Two of these per air valve, 100,000 a year, carry a light aluminium spool so that its metal never rubs in a honed 10 mm bore. Each sits in a groove 8.2 mm in diameter and 1.5 wide, between journals of 9.4 mm, and has to be fitted over such a journal; it slides 2.7 mm each way up to twice a second on grease at -10 to 60 °C.

A closed ring would have to stretch 15% to pass from 8.2 over the 9.4 mm journal, so this one is split. Opening it that far only bends it, with about 1% strain at the surface, which PA6 takes.

The outside is 9.92 mm. That leaves 0.04 mm a side in the bore, while the journal has 0.3, so the plastic touches first. The inside matches the groove at 8.2 mm, and the 1.4 mm width leaves 0.1 mm of end play.

The ring is injection moulded. Its slit is 2 mm wide so that the gate can enter at one end of the ring: the scar then lies in the slit, off the running face.

The part in build123d (millimetres):

```python
"""Wear ring."""

from build123d import *

WEAR_D, WEAR_W, WEAR_SLIT = 9.92, 1.4, 2  # the gate's scar lies in the slit
WEAR_GROOVE_D = 8.2

with BuildPart() as ring:
    with BuildSketch():
        Circle(WEAR_D / 2)
        Circle(WEAR_GROOVE_D / 2, mode=Mode.SUBTRACT)
        Rectangle(WEAR_D, WEAR_SLIT, align=(Align.MAX, Align.CENTER), mode=Mode.SUBTRACT)
    extrude(amount=WEAR_W / 2, both=True)

result = ring.part
```
